Pairs of legs under a pallet conveyor need a cross-member to stop them leaning sideways. The legs are 60 mm square tube with their axes 612 mm either side of the conveyor's centreline; above them, rollers 80 mm across have their axes 455 mm over the floor. A 1,500 kg pallet that is knocked sideways may push with a tenth of its weight, and the shorter section has only two pairs of legs to take this. A 1,200 mm pallet stops there with its middle about 360 mm from one pair and 1,600 mm from the other. There are five in each machine, so 300 a year, standing indoors on a floor that is swept and washed.

The pallet's weight goes down the legs, so this piece only has to keep them square. It is S235 square tube, 45 × 45 × 2.5 mm, sawn to 1,164 mm, the gap between the legs' inner faces. Square ends butt on those faces and set the width of the frame for welding.

The pair nearer the pallet takes most of the 1,500 N. Reckoned as all of it, each leg of that pair takes 750 N. If the feet give no hold at all, the joint must carry 750 × 0.455 m = 341 N·m. With a section modulus of 5,360 mm³ that is 64 MPa, against a yield strength of 235 MPa.

The section is 15 mm narrower than the leg, so its edges land just inside the leg's rounded corners, on flat metal for the weld. One length serves every pair of legs, so the saw runs all 300 to a single stop.

The model, in CadQuery:

```python
"""Conveyor tie, drawn on end: z runs across the conveyor, from one leg's inner face at z = 0 to the other's."""

import cadquery as cq

LEG_TUBE = (60, 60, 3)
LEG_X = 612
LEG_TIE = (45, 45, 2.5)


def box_tube(section, long):
    """Hollow section along z, long on its axis."""
    wide, high, wall = section
    outer = cq.Workplane("XY").rect(wide, high).extrude(long).edges("|Z").fillet(2 * wall)
    bore = (
        cq.Workplane("XY")
        .rect(wide - 2 * wall, high - 2 * wall)
        .extrude(long)
        .edges("|Z")
        .fillet(wall)
    )
    return outer.cut(bore)


def make_conveyor_tie():
    return box_tube(LEG_TIE, 2 * LEG_X - LEG_TUBE[0])


result = make_conveyor_tie()
```
